- The front of an arm joint's drive: it holds the output bearing and fixes the drive to the arm.
- Datum: the mounting face, against a plate 5 or 6 mm thick. The plate has a 40.02 mm recess, 2.2 mm deep, and six countersunk M3 ways on a 49 mm circle.
- Output bearing: crossed roller, 25 × 41 × 8, from 2 to 10 mm behind the datum. The next link's 30 mm hub turns in front of it.
- Ring gear: a pilot 40.96 mm across and 1 mm long, right behind the bearing, then a 58 mm flange from 11 to 12.5 mm. The flange has six 2.7 mm holes on a 51.5 mm circle, and on the same circle two radial slots 3.1 mm wide, at 15 and 195 degrees from a hole.
- Behind the flange, the motor housing has M2.5 threads in line with its holes.
- Torque 38 N m at peak; tilt about 60 N m if the hand is blocked.
- The gearhead must come off without opening the motor.
- Quantity: 180 a year.

One ring has to centre the plate, the bearing and the ring gear, so all three seats are turned on it, from 7075 bar.

A 40 mm spigot, 2 mm high, fits the plate's recess. Behind it a lip with a 36 mm bore stops the bearing's outer ring and leaves 3 mm round the turning hub. The bearing's seat runs on to the rear face and takes the ring gear's pilot as well.

That face ends at 10.9 mm, 0.1 short of the gear's flange. The screws therefore clamp the bearing, not case against flange.

Six M2.5 × 12 screws go in from the front, through case and flange into the housing. With them out, the gearhead comes away and the motor stays closed. Their heads lie 2 mm below the mounting face, clear of the plate. Six M3 threads for the plate lie between them. Two 3 mm dowels reach into the flange's slots and back up the friction.

The part in CadQuery (millimetres):

```python
"""Small bearing case."""

import cadquery as cq

LEAD_IN = 0.4
SNUG = 0.01
CLEARANCE = {2.5: 2.7, 3: 3.4}
HEADS = {2.5: (4.5, 2.5), 3: (5.5, 3)}
DOWEL = 3

spigot = 40  # pilot of the housing
bearing = 41  # outside of the output bearing
outer = 58
circle, count, m = 49, 6, 3  # mounting screws
ring = 45  # ring gear of the last planetary stage: outside
flange_circle = (ring + outer) / 2
dowel_angle = 90 / count

LIP, ROLLER_WIDTH, SPIGOT_HEIGHT = 2, 8, 2
RING_START = LIP + ROLLER_WIDTH
FLANGE_START, FLANGE_END, CLAMP_GAP = RING_START + 1, RING_START + 2.5, 0.1  # the ring gear's flange stands clear of the case, so that it clamps the bearing

# They draw case, output bearing, ring gear and motor housing together.
case_m, bite, case_length = 2.5, 4, 12
recess = FLANGE_END + bite - case_length

big, end = outer / 2, FLANGE_START - CLAMP_GAP
lip, race = bearing / 2 - 2.5, (bearing - SNUG) / 2

case = (
    cq.Workplane("XZ")
    .polyline([
        (lip, -SPIGOT_HEIGHT), (spigot / 2 - LEAD_IN, -SPIGOT_HEIGHT), (spigot / 2, LEAD_IN - SPIGOT_HEIGHT), (spigot / 2, 0),
        (big - LEAD_IN, 0), (big, LEAD_IN), (big, end), (race + 0.3, end), (race, end - 0.3), (race, LIP), (lip, LIP)])
    .close()
    .revolve(360, (0, 0, 0), (0, 1, 0))
)

# Threads for the mounting screws
mount_holes = cq.Workplane("XY").polarArray(circle / 2, 180 / count, 360, count).circle(m / 2).extrude(end)

# Through holes for the case screws, counterbored from below
case_ring = cq.Workplane("XY").polarArray(flange_circle / 2, 0, 360, count)
case_holes = case_ring.circle(CLEARANCE[case_m] / 2).extrude(end)
head_recesses = case_ring.circle(HEADS[case_m][0] / 2 + 0.3).extrude(recess)

dowel_holes = (
    cq.Workplane("XY")
    .polarArray(flange_circle / 2, dowel_angle, 360, 2)
    .circle((DOWEL - SNUG) / 2)
    .extrude(end)
)

result = case.cut(mount_holes).cut(case_holes).cut(head_recesses).cut(dowel_holes)
```
